Housing for the latch at the front of a drive tray. Datum: bay floor, under the tray's front edge; y rearwards, z up.

- Room: 33.75 mm wide, y = -22 to -1.1.
- Steel shield below: floor top z = 0.5, sides 32.5 mm apart inside.
- Bracket flange: z = 7 to 7.8, behind y = -7. Steel standoffs, 3.16 mm across, rise to it at (±13.5, -4.2).
- Pin: 2 mm, at (-11, -18.3), z = 0.5 to 8.5.
- Handle: z = 1.7 to 7.1; leaves forwards, left of x = 7.8. Needs a stop at y = -19.9, x = 7.8 to 9.7, for 35 N.
- Hook: 3.26 mm wide, centred on y = -10.1; exits left; 50 N rearwards. Its 3 mm spring ends at x = 3.5, z = 5.2.
- Handle spring: 2 mm, at x = -5.3, ends at y = -13.05.
- Light pipes: 2.4 x 1.5 mm, z = 2.75 and 5.25, from x = 5.3 at the rear to 13 in front.
- Lid at z = 9.3, with catches at y = -15.5 to -12.8, z = 4.

V-0; 30,000 yearly.

The handle goes in through the front and the other moving parts from above, so the body is an open tray, moulded in PC-ABS V0. The core forms the room; slides form the front and both sides.

The floor is 1 mm thick over the shield and the front wall 1.2 mm. Ribs inside make a 3.5 mm track for the hook. The rear rib is 1.35 mm thick and, with the side wall behind the hook, takes its rearward load. Shorter ribs seat the two springs.

The pin is held at both ends: in the floor, and in a deck over the front left corner. The handle's mouth runs below that deck.

A pad at the foot of the front wall stops the handle. Contact is about 1.9 x 1.7 mm, so 35 N gives 11 MPa.

The screw bosses have tapered bores, 3.45 to 3.3 mm, that let the steel standoffs through to the flange. The screws then don't rely on the plastic for their clamping force.

Side windows with their top edges at z = 4 take the lid's catches.

The model, in FreeCAD:

```python
"""Latch body."""

import math
import FreeCAD as App
import Part
from FreeCAD import Vector

DRAFT = 0.5
HALF = 33.75 / 2  # E1.S width
BRACKET_T = 0.8
SHIELD_T = 0.5
NUT_ROOM = (3.45, 3.3)
FLANGE_Y = (-7, -2)
FLANGE_TOP = 7.8
FLANGE_Z = FLANGE_TOP - BRACKET_T
FLANGE_SCREWS = [(s * 13.5, -4.2) for s in (-1, 1)]
SHIELD_HALF, SHIELD_FRONT, SHIELD_STEP, SHIELD_H = 16.75, (-18.4, -20), -8.6, (7.5, 5)  # front: left, right
LED_X = 5.3
LATCH_HALF, LATCH_FRONT, LATCH_REAR, LATCH_CORNER = 16.7, -21.6, -1.2, 2.9
BODY_H, FLOOR_Z, ROOM_X, ROOM_Y = 9.3, 1.5, 15.1, (-20.4, -2.3)
MOUTH_X, MOUTH_TOP = 7.8, 7.3
DECK_X, DECK_Y, LEDGE_CHAMFER = -8.5, -15.8, 0.4
SNAP_Y = (-15.5, -12.8)
SNAP_Z = 4
PIVOT = (-11, -18.3)
PIN_D = 2
SWING = 16
TAIL_L = 8.5
LUG_REAR = 5.25
STOP_Y, STOP_TOP = ROOM_Y[0] + 0.5, 3.4  # pad at the foot of the front wall, on which the lug lands flat
TRACK_Y = (-11.85, -8.35)
HOOK_Z = 5.2
HOOK_STROKE = TAIL_L * math.sin(math.radians(SWING))
SPRING_X = (-5.5, 3.5)
SPRING_D = 3
TAIL_TOP = HOOK_Z - 0.35
OPENER_X = 5.7
OPENER_D = 2
PIPE_W, PIPE_T, PIPE_PITCH, LAMP_X = 2.4, 1.5, 2.5, 13
PIPE_Z = [FLOOR_Z + PIPE_PITCH * (k + 0.5) for k in (0, 1)]
PIPE_LUG_X = 10.5
PIPE_NOTCH = (LED_X - 1.4, LED_X + 1.4), (ROOM_Y[1] - 0.1, LATCH_REAR), (PIPE_Z[0] - 0.95, BODY_H)


def about(middle, size):
    return middle - size / 2, middle + size / 2


def block(x, y, z, taper=0):
    """A rib, or a pocket, that narrows by its draft from z[0] to z[1]."""
    w, d, h = (abs(b - a) for a, b in (x, y, z))
    if taper == 0:
        return Part.makeBox(w, d, h, Vector(min(x), min(y), z[0]))
    inset = h * math.tan(math.radians(taper))
    # A wedge narrows along its y, so it is stood up
    wedge = Part.makeWedge(-w / 2, 0, -d / 2, -d / 2 + inset, -w / 2 + inset,
                           w / 2, h, d / 2, d / 2 - inset, w / 2 - inset)
    wedge.rotate(Vector(0, 0, 0), Vector(1, 0, 0), 90)
    wedge.translate(Vector(sum(x) / 2, sum(y) / 2, z[0]))
    return wedge


def outline(points, z):
    """A polygon; a third number rounds that corner."""
    corners = [Vector(p[0], p[1], z) for p in points]
    bends = []
    for k, p in enumerate(points):
        corner = corners[k]
        if len(p) < 3:
            bends.append((corner, corner, None))
            continue
        r = p[2]
        back = (corners[k - 1] - corner).normalize()
        ahead = (corners[(k + 1) % len(corners)] - corner).normalize()
        inward = (back + ahead).normalize()
        half = back.getAngle(ahead) / 2
        start = corner + back * (r / math.tan(half))
        end = corner + ahead * (r / math.tan(half))
        middle = corner + inward * (r / math.sin(half) - r)
        bends.append((start, end, Part.Arc(start, middle, end).toShape()))
    edges = []
    for k, (start, end, arc) in enumerate(bends):
        edges.append(Part.LineSegment(bends[k - 1][1], start).toShape())
        if arc:
            edges.append(arc)
    return Part.Wire(edges)


def room_plan(z, grow=0):
    """The body's room from above; a deck over its front left corner holds the top of the pin."""
    front, rear = ROOM_Y[0] - grow, ROOM_Y[1] + grow
    side, deck_x, deck_y = ROOM_X + grow, DECK_X - grow, DECK_Y - grow
    return outline([(-side, rear), (-side, deck_y), (deck_x, deck_y, 1.5 - grow), (deck_x, front),
                    (side, front, 0.5 + grow), (side, rear)], z)


def latch_plan(z, inset):
    side, front, rear = LATCH_HALF - inset, LATCH_FRONT + inset, LATCH_REAR - inset
    corner, r = LATCH_CORNER - inset * (2 - math.sqrt(2)), 1.2 - inset
    return outline([(-side, rear), (-side, front + corner, r), (corner - side, front, r),
                    (side, front, r), (side, rear)], z)


def edges_along_y(shape):
    return [e for e in shape.Edges if abs(e.Vertexes[0].Y - e.Vertexes[-1].Y) > 0.1]


slope = math.tan(math.radians(DRAFT))
seat_x = SHIELD_HALF - SHIELD_T - 0.05
lug_rear, opener = PIVOT[1] + LUG_REAR, PIVOT[0] + OPENER_X

# Drafted outside, with a 0.3 chamfer around the top
body = Part.makeLoft([
    latch_plan(0.1, (BODY_H - 0.1) * slope),
    latch_plan(BODY_H - 0.3, 0.3 * slope),
    latch_plan(BODY_H, 0.3),
], True, True)

# Room for the latch, less its ribs, the handle's stop pad and the screw bosses
room = Part.makeLoft([room_plan(FLOOR_Z), room_plan(FLOOR_Z + BODY_H, BODY_H * slope)], True, True)
rib = (FLOOR_Z, BODY_H)
body = body.cut(room)
for part in (
    block((-ROOM_X - 0.5, LED_X - 1.1), (TRACK_Y[1], FLANGE_Y[0]), rib, DRAFT),
    block((LED_X + 4.2, ROOM_X + 0.5), (TRACK_Y[1], FLANGE_Y[0]), rib, DRAFT),
    block((SPRING_X[0] - 2, SPRING_X[1] + 1.2), (lug_rear, TRACK_Y[0]), rib, DRAFT),
    block(about(opener, OPENER_D + 2.2), (lug_rear - 0.8, lug_rear + 0.5), rib, DRAFT),
):
    body = body.fuse(part)
body = body.cut(block(about(opener, OPENER_D + 0.2), (lug_rear - 1, lug_rear), (TAIL_TOP, BODY_H), -DRAFT))
for part in (
    block((SPRING_X[1], SPRING_X[1] + 1.2), (TRACK_Y[0] - 0.5, TRACK_Y[1] + 0.5), rib, DRAFT),
    block((SPRING_X[0] + HOOK_STROKE + 0.6, SPRING_X[1] + 0.5), (TRACK_Y[0] - 0.5, TRACK_Y[1] + 0.5),
          (FLOOR_Z, HOOK_Z - SPRING_D / 2 - 0.15)),
    block((MOUTH_X, PIPE_LUG_X - 0.3), (ROOM_Y[0] - 0.5, STOP_Y), (FLOOR_Z, STOP_TOP)),
):
    body = body.fuse(part)
for x, y in FLANGE_SCREWS:
    body = body.fuse(block(about(x, 5.2), about(y - 0.3, 5.6), (FLOOR_Z, FLANGE_Z), DRAFT))
body = body.cut(Part.makeCylinder(PIN_D / 2 + 0.04, BODY_H, Vector(PIVOT[0], PIVOT[1], 0)))

# Ledge under the flange
ledge_rear = LATCH_REAR - (BODY_H - FLANGE_Z) * slope
ledge = [
    (FLANGE_Y[0] - 0.1, BODY_H),
    (FLANGE_Y[0] - 0.1, FLANGE_Z),
    (ledge_rear - LEDGE_CHAMFER, FLANGE_Z),
    (ledge_rear - LEDGE_CHAMFER * slope, FLANGE_Z - LEDGE_CHAMFER),
    (0, FLANGE_Z - LEDGE_CHAMFER),
    (0, BODY_H),
]
profile = Part.makePolygon([Vector(-HALF, y, z) for y, z in ledge + ledge[:1]])
body = body.cut(Part.Face(profile).extrude(Vector(2 * HALF, 0, 0)))
for x, y in FLANGE_SCREWS:
    body = body.cut(Part.makeCone(NUT_ROOM[0] / 2, NUT_ROOM[1] / 2, FLANGE_Z, Vector(x, y, 0)))

# Seat of the shield
front = SHIELD_FRONT[1] - 0.2
seat = block((-seat_x, seat_x), (front, 0), (SHIELD_T, BODY_H))
seat = seat.makeFillet(0.5, [e for e in edges_along_y(seat) if e.CenterOfMass.z < SHIELD_T + 0.1])
body = body.cut(block((-HALF, HALF), (front, 0), (0, SHIELD_H[1] + 0.2)).cut(seat))
for s in (-1, 1):
    body = body.cut(block((s * seat_x, s * HALF), (front, SHIELD_STEP + 0.2), (SHIELD_H[1], SHIELD_H[0] + 0.2)))
    body = body.cut(block((s * (ROOM_X - 0.1), s * HALF), (SNAP_Y[0] - 0.15, SNAP_Y[1] + 0.15), (SNAP_Z - 1.6, SNAP_Z)))
body = body.cut(block((-HALF, -ROOM_X), TRACK_Y, (2.1, BODY_H)))  # the hook's notch
body = body.cut(block(*PIPE_NOTCH, -3))

# Front: the handle's mouth, and two lamp windows in a raised frame
face = LATCH_FRONT - 0.3
frame = block(about(LAMP_X, 4), (face, face + 0.6), about(sum(PIPE_Z) / 2, 6.2))
frame = frame.makeFillet(0.9, edges_along_y(frame))
mouth = block((-ROOM_X, MOUTH_X), (face, face + 1.6), (FLOOR_Z, MOUTH_TOP))
mouth = mouth.makeFillet(0.8, [e for e in edges_along_y(mouth) if e.CenterOfMass.x > 0])
body = body.fuse(frame).cut(mouth)
body = body.cut(block((-ROOM_X, DECK_X), (LATCH_FRONT, DECK_Y), (FLOOR_Z, MOUTH_TOP)))
for z in PIPE_Z:
    body = body.cut(block(about(LAMP_X, PIPE_W + 0.3), (face, face + 1.6), about(z, PIPE_T + 0.2)))

result = body.removeSplitter()
Part.show(result)
```
